This jaw closes a small vise on a router's table. An M6 screw comes from the right, 7.5 mm above the base and on its centreline. On its tip is a fixed M6 nut, 10 mm across flats and 5.2 mm thick, that turns with the screw; it must push the jaw with up to 400 N and draw it back.

Two T-nuts slide in the 60 mm wide base, 14 mm either side of the centreline. Their M5 threads open level with the base's top and are there to hold the jaw down. Between the fixed jaw on the left and the screw's block on the right there are 23.5 mm, and the jaw needs at least 8 mm of stroke. Chips get everywhere. Plan for 400 a year.

The space less the stroke leaves 15.5 mm, so the jaw is a 15 mm square bar of PVC, 60 mm long, routed from plate. It travels 8.5 mm.

The turning nut sits in a window cut right through from above. At 12.4 mm wide the window clears the nut's 11.5 mm corners, and at 5.6 mm it gives 0.4 mm of end play. The nut drops in from above, and the screw reaches it through a 6.6 mm hole from the right.

Round reliefs clear the window's corners for the cutter. Pushing loads the wall in front of the window, 4.7 mm thick and 4.0 at the reliefs: as a beam 12.4 mm long and 15 high, held at its ends, it sees about 15 MPa there at 400 N.

Two counterbored M5 screws clamp the T-nuts under the jaw, so they guide it and stop it lifting.

The model, in FreeCAD:

```python
"""Vise moving jaw. The nut on the screw's tip turns in its window, and pushes or draws the jaw."""

import FreeCAD as App
import Part
from FreeCAD import Vector

PLATE = 15
CLEARANCE = {3: 3.4, 4: 4.5, 5: 5.5, 6: 6.6}
COUNTERBORE = {3: (6.5, 3.2), 4: (8, 4.5), 5: (9.5, 5.5)}  # diameter, depth
DOWN = Vector(0, 0, -1)


def square(a, b, x=0, y=0):
    """The four corners of a rectangle of half sizes a and b about (x, y)."""
    return [(x + i * a, y + j * b) for i in (-1, 1) for j in (-1, 1)]


def upright_pair(b, x=0, y=0):
    return [(x, y - b), (x, y + b)]


VISE_W = 60
VISE_R = 1
MOVING_ROW = 14
MOVING_TRAP = (12.4, 5.6, PLATE, 4)


def top(points, thickness=PLATE):
    return [Vector(x, y, thickness) for x, y in points]


def drill(shape, mouths, d, depth=PLATE, way=DOWN):
    return shape.cut([Part.makeCylinder(d / 2, depth, mouth, way) for mouth in mouths])


def counterbore(shape, mouths, size):
    shape = drill(shape, mouths, CLEARANCE[size])
    return drill(shape, mouths, *COUNTERBORE[size])


def trap_reliefs(trap):
    """Centres of the corner reliefs, which just pass through the corners of a nut trap."""
    across, thick, _, relief = trap
    return square(thick / 2 - relief / 3, across / 2 - relief / 3)


def nut_trap(shape, trap):
    """A nut trap in the top face, its width across the nut along y."""
    across, thick, depth, relief = trap
    shape = shape.cut(Part.makeBox(thick, across, depth, Vector(-thick / 2, -across / 2, PLATE - depth)))
    return drill(shape, top(trap_reliefs(trap)), relief, depth)


jaw = Part.makeBox(PLATE, VISE_W, PLATE, Vector(-PLATE / 2, -VISE_W / 2, 0))
upright_edges = [e for e in jaw.Edges if abs(e.CenterOfMass.z - PLATE / 2) < 1e-6]
jaw = jaw.makeFillet(VISE_R, upright_edges)
jaw = counterbore(jaw, top(upright_pair(MOVING_ROW)), 5)
jaw = nut_trap(jaw, MOVING_TRAP)
jaw = drill(jaw, [Vector(PLATE / 2, 0, PLATE / 2)], CLEARANCE[6], PLATE / 2, Vector(-1, 0, 0))

result = jaw.removeSplitter()
Part.show(result)
```
